Carriers ride up and down a tray lift between two facing guides. This one stands nearer the mast's middle.

Datum: the carrier's centreline, and the height where carriers finish their lower turn.
- It guides from 0 to about 4,117 mm. At both ends carriers swing in from the mast's middle on a 357 mm radius.
- 70 mm rollers run 28 to 47 mm from the centreline and press forward or backward with 250 N each.
- 52 mm bearings roll on its front and rear edges, 27.5 mm from the centreline.
- Plates bolt on with M8, 60 mm from the centreline. In front: 205, 355, 3,927, 4,002 and 4,077 mm up. Behind: 55, 205, 3,777, 3,852 and 3,927 mm.
- Steel ties meet its back at 521, 1,581, 2,641 and 3,701 mm.
- The upper plates and a crossbar at 700 mm squeeze it lengthwise with 3.5 kN. The crossbar is welded to its back, spans 570 mm to the other side's inner guide, and is pushed up in its middle with 7 kN.
- Left and right guides are mirrored. 80 a year.

A channel gives both running surfaces at once: rollers run between its flanges, side bearings on the flange edges. An 80 x 45 x 4 mm S235 section leaves 72 mm inside, so a 70 mm roller has 2 mm of play.

One roller's 250 N acts about 31 mm from the web. Spread over 60 mm of flange, that is roughly 50 MPa. The 3.5 kN lengthwise adds only 6 MPa, but the crossbar also bends the guide. With rigid ends it would hand over 7,000 N x 570 mm / 8, or 0.5 kN m. On the section's 4,010 mm³, with its rounded corners, that is about 124 MPa. All three together make 180 MPa at most, under S235's 235 MPa.

The bar is sawn to 4,117 mm. Both ends are cut back at 45°, so that the flange edges lead the side bearings in as a carrier swings over from the middle.

The 9 mm bolt holes sit 12 mm from the web's back. Square weld nuts inside the flange then stay about 6 mm clear of the rollers. Towards the web, plain nuts would rock: a cold-formed channel has an inside radius of about 4 mm, so the flange is flat only from 8 mm off the web's back, and the 14 mm nuts start at 5 mm. The channel is therefore ordered with no more than 4 mm of radius, and drawn with 4 mm inside its corners and 8 mm outside. Of the nuts' designer I ask a bevel on that edge of each nut, 3 mm wide and 2 mm high; the radius rises about 1 mm there. The bevel takes two of the nut's four corner projections, so the other two are ground off as well, and the nut is arc-welded along its upper and lower edges, clear of the rollers. The nuts are pieces of their own, outside this model. Both flanges are drilled at all eight heights, so one piece serves left and right.

The model, in CadQuery:

```python
"""Inner track. Its ends are cut back at 45 degrees, to lead the 6205s, the 52 mm side bearings, in between the flange edges.

Z = 0 is the brief's datum height. Y = 0 is the web's back; the carrier's centreline lies at Y = 72.5.
"""

import math
import cadquery as cq

SIDES = (-1, 1)
CLEAR = {5: 5.5, 6: 6.6, 8: 9, 12: 13.5, 14: 16, 16: 17.5}
DECK = 3300
BIG_PITCH = 25.4
WHEEL_TEETH, CARRIERS, CARRIER_LINKS = 80, 8, 52
CHAIN_X = BIG_PITCH / 2 / math.tan(math.pi / WHEEL_TEETH)
CENTRES = (CARRIERS * CARRIER_LINKS - WHEEL_TEETH) / 2 * BIG_PITCH
LINK_REACH = 34
RUN_X = CHAIN_X + LINK_REACH
CRANK = 150  # the carriers hang between two chain loops; the rear one lies this much below the front one
GUIDE_Z = DECK + 1690
DRIVE_Z = GUIDE_Z - CRANK
TAIL_Z = GUIDE_Z - CENTRES
TRACK, TRACK_GAP = (80, 45, 4), 55  # 2 mm of play for the rollers and 3 for the 6205s cover the channels' own 0.8 each way
INNER_X = RUN_X - TRACK_GAP / 2 - TRACK[1]
PLATE_BOLT_X = 297
PLATE_BOLT_Z = (190, 265, 340)
SLIDE_BOLT_Z = (205, 355)
INNER_TRACK_L = DRIVE_Z - TAIL_Z
TRACK_NUTS = [(side, z - drop) for side, drop in zip(SIDES, (0, CRANK)) for z in (*(TAIL_Z + v for v in SLIDE_BOLT_Z), *(GUIDE_Z - v for v in PLATE_BOLT_Z))]
INNER_TRACK_HOLES = [(PLATE_BOLT_X - INNER_X, z) for z in sorted({round(z - TAIL_Z, 1) for _, z in TRACK_NUTS})]


def channel(w, h, wall, z, length):
    """Cold-formed: the radius inside its corners equals the wall, and outside it is twice that. The weld nuts need a bevel to clear it."""
    r = 2 * wall
    return (
        cq.Workplane("XY", origin=(0, 0, z))
        .moveTo(-w / 2, h)
        .lineTo(-w / 2, r)
        .tangentArcPoint((r, -r))
        .lineTo(w / 2 - r, 0)
        .tangentArcPoint((r, r))
        .lineTo(w / 2, h)
        .lineTo(w / 2 - wall, h)
        .lineTo(w / 2 - wall, r)
        .tangentArcPoint((-wall, -wall))
        .lineTo(-w / 2 + r, wall)
        .tangentArcPoint((-wall, wall))
        .lineTo(-w / 2 + wall, h)
        .close()
        .extrude(length)
    )


bolt_holes = (
    cq.Workplane("YZ")
    .pushPoints(INNER_TRACK_HOLES)
    .circle(CLEAR[8] / 2)
    .extrude(TRACK[0] / 2 + 1, both=True)  # 1 mm over each way, as the holes just touch the corners' radii
)

slanted_ends = (
    cq.Workplane("YZ")
    .polyline([(-1, -1), (TRACK[1], TRACK[1]), (TRACK[1], INNER_TRACK_L - TRACK[1]), (-1, INNER_TRACK_L + 1)])
    .close()
    .extrude(TRACK[0], both=True)
)

track = (
    channel(*TRACK, -2, INNER_TRACK_L + 4)  # 2 mm over at each end, for the slanting cuts to take off
    .cut(bolt_holes)
    .intersect(slanted_ends)
)

result = track
```
